A small drone is switched on by a tactile switch that lies deep under its roof. This part carries the finger's push down to it.

Datum: top of the switch's plunger, z up, y toward the tail.
- Plunger: 2 mm across, 0.2 mm travel, 1.6 N. It may stand 0.3 mm off the axis.
- Roof: outer face at z 18.2, with a 7.3 mm hole on the axis. A guide boss round the hole, 9.3 mm across, ends at z 14.0.
- Two more roof bosses at x ±4.4, y 14.5 end at z 13.6, with pilots for 1.4 mm thread-forming screws.
- The button must be felt above the roof, must not tip and jam or fall out, and must never hold the switch down by itself.
- Total effort below 3 N.
- Indoor and dry outdoor use; 100,000 a year.

The push has to travel 18 mm without the button tipping in its hole, and a loose cap would do just that. So the cap hangs on two spring tabs, 1.6 mm wide and 1.1 mm thick, that end in eyes under the two rear bosses. For 0.2 mm of travel they should add only about a quarter of a newton to the switch's 1.6 N.

ABS, injection moulded, is springy enough for so small a bend, and cap, tabs and stem come out as one piece from two mould halves.

The cap is 6.9 mm across at the top and stands 0.7 mm proud. Its 10.8 mm flange can't pass the hole. The flange rests 0.4 mm below the guide boss, so the roof doesn't press the switch when the shells close a little tight.

The stem is a cross, 5 x 2.6 mm at its foot with 1.1 mm ribs. It still meets the plunger when that stands off the axis, and it sinks the visible top less than a solid core would. It doesn't spare the top altogether: draft thickens the ribs to 1.5 mm where they meet the 1.2 mm top, and about 0.7 mm would be the limit for a face without sink marks. A faint cross is therefore to be expected there, and the mould needs a fine matt texture on that face to hide it.

CAD program (CadQuery, mm):

```python
"""Power button. A cap on two spring tabs that are screwed under the roof, with a cross-shaped stem wider than the switch. Its origin lies on the switch"""

import math
import cadquery as cq

WALL = 1.2  # shells
RIM = 1.1
DRAFT = 0.6
TAP = {1.2: (0.95, 1.4, 2.5), 1.4: (1.1, 1.6, 2.9)}  # thread-forming screws: pilot, clearance hole, counterbore
BACK_Z = 49.5
BOARD = (30, 54, 1)
BOARD_Z = 27.8
BUTTON_D = 7
SWITCH = (4.2, 3.2, 1.6, 2.5)
BUTTON_PROUD = 0.7
BUTTON_STEM = (5, 2.6)
TAB_Z = 43.8
TAB_W = 1.6
TAB_T = RIM
TAB_SCREW = (4.4, 14.5)
BOARD_TOP = BOARD_Z + BOARD[2]
SWITCH_Z = BOARD_TOP + SWITCH[3]


def lean(height, draft=DRAFT):
    return abs(height) * math.tan(math.radians(draft))


def peg(x, y, root, tip, d, draft=DRAFT):
    """A drafted boss or core pin along z, d across at its tip."""
    cone = cq.Solid.makeCone(d / 2 + lean(tip - root, draft), d / 2, tip - root, cq.Vector(x, y, root))
    return cq.Workplane(obj=cone)


def rib(x0, x1, y0, y1, root, tip, draft=DRAFT):
    """A drafted rib or pocket along z, with these sizes at its tip."""
    width, deep, grow = abs(x1 - x0), abs(y1 - y0), lean(tip - root, draft)
    return (
        cq.Workplane("XY", origin=((x0 + x1) / 2, (y0 + y1) / 2, tip))
        .rect(width, deep)
        .workplane(offset=root - tip)
        .rect(width + 2 * grow, deep + 2 * grow)
        .loft(ruled=True)
    )


top, under, (x, y) = BACK_Z + BUTTON_PROUD - SWITCH_Z, TAB_Z - SWITCH_Z, TAB_SCREW

tabs = (
    cq.Workplane("XY", origin=(0, 0, under))
    .placeSketch(
        cq.Sketch()
        .circle(x + TAB_W / 2 + 0.2)
        .push([(-x, y / 2), (x, y / 2)])
        .rect(TAB_W, y)
        .reset()
        .push([(x, y), (-x, y)])
        .circle(TAP[1.4][1] / 2 + WALL)
        .circle(TAP[1.4][1] / 2, mode="s")
        .reset()
        .clean()
    )
    .extrude(TAB_T)
)

button = (
    peg(0, 0, under + TAB_T, top, BUTTON_D - 0.1)
    .faces(">Z")
    .edges()
    .fillet(0.4)
    .union(tabs)
    .cut(peg(0, 0, under, top - WALL, BUTTON_D - 2.2))
)
for w, deep in ((BUTTON_STEM[0], RIM), (RIM, BUTTON_STEM[1])):
    button = button.union(rib(-w / 2, w / 2, -deep / 2, deep / 2, top - WALL, 0))

result = button
```
